Design the bearing that guides the stem of a sanitary control valve, just above its product seal.

1. The stem is 15.94 mm in diameter, ground, and slides 20 mm. It makes small movements all day.
2. The housing has a 20 mm bore, 27.5 mm long. Below it is a recess 23 mm across and 8 mm deep, open toward the seal.
3. The rubber seal lies flat across the recess's mouth and needs backing close to the stem. Line pressure behind it reaches 10 bar.
4. Temperature runs from -10 to 140 °C, and no grease is allowed so near the product.
5. The bearing must not creep out of its housing.
6. 1,000 are needed a year.

Running dry beside food at 140 °C points to PTFE, turned from rod in one chucking.

PTFE creeps, so a press fit alone can't be trusted to hold it. The body is 20.08 mm for the 20 mm bore, but a 22.8 mm collar, 8 mm long, also fills the recess. It is trapped between the housing's step and the seal. The same collar backs the rubber: at 10 bar its ring-shaped face carries π × (11.4² - 8.15²) × 1 = 200 N into the step.

The bore is made 16.3 mm. Pressing in and heating to 140 °C are expected to close it by about 0.3 mm, which still leaves the 15.94 mm stem free; a hot trial should confirm it. The full 37 mm length guides the stem, over twice its diameter. A small chamfer at the top leads the bearing into its bore.

CAD program (FreeCAD, mm):

```python
"""Stem bearing."""

import FreeCAD as App
import Part
from FreeCAD import Vector

STEM_R = 8
BEARING_R = 10
COLLAR_Z = 8
BEARING_OUT = [(11.4, -COLLAR_Z), (11.4, 0),  # the collar is trapped over the lip seal and backs it
               (BEARING_R + 0.04, 0), (BEARING_R + 0.04, 28.5), (BEARING_R - 0.5, 29)]
BEARING_BORE_R = STEM_R + 0.15  # pressing and 140 C close the PTFE by 0.3

points = [(BEARING_BORE_R, -COLLAR_Z), *BEARING_OUT, (BEARING_BORE_R, BEARING_OUT[-1][1])]

profile = Part.Face(Part.makePolygon([Vector(r, 0, z) for r, z in points + points[:1]]))
result = profile.revolve(Vector(0, 0, 0), Vector(0, 0, 1), 360)
Part.show(result)
```
